In a small motor, copper wire at up to 48 V and 105 °C is wound tightly round steel teeth, and this piece keeps it off one flank of a tooth and the slot's floor beside it. With the motor's axis as origin and x along the tooth's middle, the steel runs from (7.01, 1.46) under the tooth's tip to (7.5, 0.85), along the flank to (10.45, 0.85) with a 0.3 mm corner radius, and up the floor to (10.45, 2.80), where the next tooth begins; the stack is 21 mm long, with moulded insulators on both ends. Every tenth of a millimetre is taken from the copper, and 240,000 are needed a year.

Thickness matters most, because it costs winding room on every tooth. Polyester film of 0.125 mm insulates 48 V amply, stands 105 °C and is tough enough for wire to be pulled against it. A moulded wall could not be that thin over 21 mm.

The film is fed from a reel as wide as the stack is long, folded twice and cut off, so there is almost no waste. The first fold turns a 0.5 mm lip under the tooth's tip, where the innermost wire comes close to the steel. The second follows the corner at the slot's floor; its outer radius of 0.3 mm matches the steel's. The last leg ends at 2.7 mm, 0.1 mm short of the joint, so that it is not pinched when the teeth are closed into a ring.

The model, in FreeCAD:

```python
"""Slot liner."""

import FreeCAD as App
import Part
from FreeCAD import Vector
from math import tan

slots, sheets, sheet_t = 12, 60, 0.35  # the die counts the sheets to a stack of 21 +-0.2, varnish included
slot_pitch = 360 / slots
stack_len = sheets * sheet_t
tip_r = 7.15
neck_r = 7.5
slot_floor = 10.45
tooth_w, slot_mouth, slot_r = 1.7, 0.8, 0.3
liner_t, liner_lip, liner_floor = 0.125, 0.5, 2.7


def beside_slot(r):
    """A point on the side of the slot's mouth, for the tooth on +X."""
    return App.Rotation(Vector(0, 0, 1), slot_pitch / 2).multVec(Vector(r, -slot_mouth / 2, 0))


def liner_line():
    """The middle of the film that covers one flank of the tooth on +X, from under its tip to the slot's floor."""
    t, floor = (tooth_w + liner_t) / 2, slot_floor - liner_t / 2
    under_tip = (beside_slot(tip_r) - Vector(neck_r, tooth_w / 2, 0)).normalize()
    neck = Vector(neck_r + liner_t / 2 * tan(under_tip.getAngle(Vector(-1, 0, 0)) / 2), t, 0)
    return [neck + under_tip * liner_lip, neck, Vector(floor, t, 0), Vector(floor, liner_floor, 0)]


def liner_side(bend_r):
    """The points along one side of the film, with three for each bend of radius bend_r."""
    line = liner_line()
    mid_r = slot_r - liner_t / 2
    normals = []
    for a, b in zip(line, line[1:]):
        d = (b - a).normalize()
        normals.append(Vector(-d.y, d.x, 0))
    points = [line[0] + normals[0] * (mid_r - bend_r)]
    for corner, n1, n2 in zip(line[1:-1], normals, normals[1:]):
        centre = corner + (n1 + n2) * (mid_r / (1 + n1.dot(n2)))
        middle = (n1 + n2).normalize()
        points += [centre - n1 * bend_r, centre - middle * bend_r, centre - n2 * bend_r]
    points.append(line[-1] + normals[-1] * (mid_r - bend_r))
    return points


def side_edges(p):
    """Straight, bend, straight, bend, straight."""
    return [
        Part.LineSegment(p[0], p[1]).toShape(),
        Part.Arc(p[1], p[2], p[3]).toShape(),
        Part.LineSegment(p[3], p[4]).toShape(),
        Part.Arc(p[4], p[5], p[6]).toShape(),
        Part.LineSegment(p[6], p[7]).toShape(),
    ]


outer = liner_side(slot_r)
inner = liner_side(slot_r - liner_t)
inner.reverse()

profile = Part.Wire(
    side_edges(outer)
    + [Part.LineSegment(outer[-1], inner[0]).toShape()]
    + side_edges(inner)
    + [Part.LineSegment(inner[-1], outer[0]).toShape()]
)
liner = Part.Face(profile).extrude(Vector(0, 0, stack_len))

result = liner
Part.show(result)
```
